Covers the electronics at the rear of a robot joint, and comes off for service.

Datum: the plane of three post tops, and the joint's axis. The joint's side tube points to 0°.

- Posts: hexagonal, 4 mm across flats, their corners pointing anywhere, with M2.5 threads at radius 39.6 mm, at 52°, 180° and 308°. The screws are pan-headed with an O-ring, 6 mm long, heads 5 mm across and 2.1 mm high.
- Housing: a round wall 90 mm outside, cut by a plane that crosses the axis 21 mm below the datum and rises at 22° towards 0°.
- A foam seal 2.8 mm wide and 89.8 mm across lies on that rim, to be squeezed to 1.35 mm.
- Within 45° of 0° the side tube reaches up to the rim; nothing may hang below the rim there.
- Inside: a board of 34 mm radius, with wires up to 10 mm below the datum.
- Splashes, wiping, knocks by hand.
- 6,000 a year.

At 6,000 a year a mould pays, and PC-ABS takes knocks. The wall is 2 mm thick, drafted by 1.5°, with an 8 mm radius round the top.

The edge follows the sloping rim at 1.35 mm from it, so the three screws squeeze the foam evenly until the cap's floor meets the posts. Round the edge runs a bead that stands 1.5 mm out. From it a thin skirt laps 1.3 mm over the housing, with 0.2 mm of play, and keeps splashes off the foam. It stops over the 90° where the side tube is in the way.

The screws sit in recesses whose floors lie 5.5 mm below the middle of the top. The round leaves 3.6 mm of depth at the screw's axis, so the 2.1 mm heads lie 1.5 mm below the cap's outline there, and 0.4 mm near their outer edge. The recesses are open at the top, so the mould forms them along its opening direction without slides; they also run out through the cap's side. Under each head 2 mm of plastic leave 4 mm of screw in the post.

A plain wall could foul the posts: at their tops it stands 41.75 mm from the axis, and a post's corner that points outward reaches 39.6 + 2.31 = 41.91 mm, 0.16 mm too far. So the wall has a round relief about each post's axis, of 2.6 mm radius at the post's top and widening downwards by 0.5° of draft. It clears the corners by 2.6 - 2.31 = 0.29 mm, and the cap can shift by only 0.15 mm on its screws, in their 2.8 mm holes. At least 1.6 mm of wall stays. At 180° the relief runs out of the wall 15 mm down; at 52° and 308° it reaches the cap's edge, and takes 0.1 mm off its inside, where the foam is 2.8 mm wide.

The model, in CadQuery:

```python
"""Large cap. z = 0 is the front face of the joint's housing; the post tops, the brief's datum, lie at z = 106. +x points to 0°."""

import math
import cadquery as cq

CAP_SCREW_ANGLES = (52, 180, 308)
CAP_WALL, CAP_DRAFT, CROWN, BEAD, BEAD_HEIGHT, CAP_RECESS, CAP_RECESS_D, CAP_HOLE = 2, 1.5, 1.5, 1.5, 3.5, 5.5, 5.6, 2.8
SKIRT, SKIRT_PLAY, SKIRT_GAP = 1.3, 0.2, 90  # the bead laps over the housing, except for so many degrees at the side port
GASKET_GAP = 1.35
POST_ROOM, POST_DRAFT = 2.6, 0.5  # radius of the wall's relief at each post's top, whose corners reach 2.31; it widens downwards

BARREL = 45  # radius
OUT = 60  # front face to the side port's axis
RIM_RISE = 25
RIM_SLOPE = 22
CAP_EDGE = 8
POST = 38
SHOULDER = 64.5  # where the end plate sits

LEDGE = SHOULDER + 3.5
TOP = LEDGE + POST + CAP_WALL + CAP_RECESS
POST_R = BARREL - 5.4
CAP_FOOT = OUT + RIM_RISE - (BARREL + BEAD) * math.tan(math.radians(RIM_SLOPE)) - 1


def polar(r, angle):
    return (r * math.cos(math.radians(angle)), r * math.sin(math.radians(angle)))


def at_angles(r, angles):
    return [polar(r, angle) for angle in angles]


def rim(rise=0.0):
    """The sloping plane between housing and cap, raised along z."""
    slope = math.radians(RIM_SLOPE)
    return cq.Plane(
        origin=(0, 0, OUT + RIM_RISE + rise),
        xDir=(math.cos(slope), 0, math.sin(slope)),
        normal=(-math.sin(slope), 0, math.cos(slope)),
    )


def above_rim(lift, height):
    """A wide slab that starts at the rim's plane, lifted."""
    return cq.Workplane(rim()).workplane(offset=lift).rect(250, 250).extrude(height)


def cap_dome(wall=0.0):
    """Drafted wall and shallow crown, with a round edge tangent to both."""
    low, top = CAP_FOOT, TOP - wall
    r, edge = BARREL - wall, CAP_EDGE - wall
    draft = math.radians(CAP_DRAFT)
    corner_r = r - (top - CROWN - low) * math.tan(draft)
    crown_r = (corner_r ** 2 + CROWN ** 2) / (2 * CROWN)
    crown_z = top - crown_r  # the crown's centre

    # the edge's centre lies so far up the wall, and its radius inside it
    across = -r * math.cos(draft) + (crown_z - low) * math.sin(draft)
    along = r * math.sin(draft) + (crown_z - low) * math.cos(draft)
    up = along + math.sqrt((crown_r - edge) ** 2 - (edge + across) ** 2)
    x = r - edge * math.cos(draft) - up * math.sin(draft)
    z = low - edge * math.sin(draft) + up * math.cos(draft)

    lean = math.atan2(x, z - crown_z)  # from the axis to the crown's end

    def on_edge(angle):
        return (x + edge * math.cos(angle), z + edge * math.sin(angle))

    crown_end = math.pi / 2 - lean
    return (
        cq.Workplane("XZ")
        .moveTo(0, low)
        .lineTo(r, low)
        .lineTo(*on_edge(draft))
        .threePointArc(on_edge((draft + crown_end) / 2), on_edge(crown_end))
        .threePointArc((crown_r * math.sin(lean / 2), crown_z + crown_r * math.cos(lean / 2)), (0, top))
        .close()
        .revolve(360, (0, 0, 0), (0, 1, 0))
    )


def cap_notches(width, z, taper):
    """Three slots that run outward from the cap's screws, rising from z."""
    notches = cq.Workplane("XY")
    for angle in CAP_SCREW_ANGLES:
        notch = (
            cq.Workplane("XY", origin=(POST_R + 5, 0, z))
            .slot2D(10 + width, width)
            .extrude(10, taper=-taper)
            .rotate((0, 0, 0), (0, 0, 1), angle)
        )
        notches = notches.add(notch)
    return notches.combine()


def rim_oval(r, lift):
    """Where a round of that radius about the axis meets the rim's plane, lifted."""
    slope = math.cos(math.radians(RIM_SLOPE))
    return cq.Workplane(rim(lift / slope)).ellipse(r / slope, r).val()


def cap_skirt():
    gap_x = polar(BARREL, SKIRT_GAP / 2)[0]
    return (
        cq.Workplane("XY")
        .circle(BARREL + BEAD)
        .circle(BARREL + SKIRT_PLAY)
        .extrude(TOP)
        .intersect(above_rim(-SKIRT, SKIRT + GASKET_GAP))
        .intersect(cq.Workplane("YZ", origin=(gap_x, 0, 0)).rect(300, 300).extrude(-100))
    )


def cap_outside():
    bead = cq.Workplane(obj=cq.Solid.makeLoft([
        rim_oval(BARREL + BEAD, GASKET_GAP),
        rim_oval(BARREL + BEAD - 0.15, GASKET_GAP + BEAD_HEIGHT),
    ]))
    bead = bead.faces(">Z").edges().fillet(BEAD - 0.5)
    return (
        cap_dome()
        .intersect(above_rim(GASKET_GAP, 100))
        .union(bead)
        .cut(cap_notches(CAP_RECESS_D, TOP - CAP_RECESS, 3))
    )


def cap_room():
    return cap_dome(CAP_WALL).cut(cap_notches(CAP_RECESS_D + 3, TOP - CAP_RECESS - CAP_WALL, 3))


depth = LEDGE + POST - CAP_FOOT  # from the post tops to below the cap's edge
post_rooms = (
    cq.Workplane("XY", origin=(0, 0, CAP_FOOT))
    .pushPoints(at_angles(POST_R, CAP_SCREW_ANGLES))
    .circle(POST_ROOM + depth * math.tan(math.radians(POST_DRAFT)))
    .extrude(depth, taper=POST_DRAFT)
)
holes = (
    cq.Workplane("XY", origin=(0, 0, TOP - CAP_RECESS - CAP_WALL))
    .pushPoints(at_angles(POST_R, CAP_SCREW_ANGLES))
    .circle(CAP_HOLE / 2)
    .extrude(CAP_RECESS + CAP_WALL)
)

result = cap_outside().cut(cap_room()).cut(post_rooms).union(cap_skirt()).cut(holes)
```
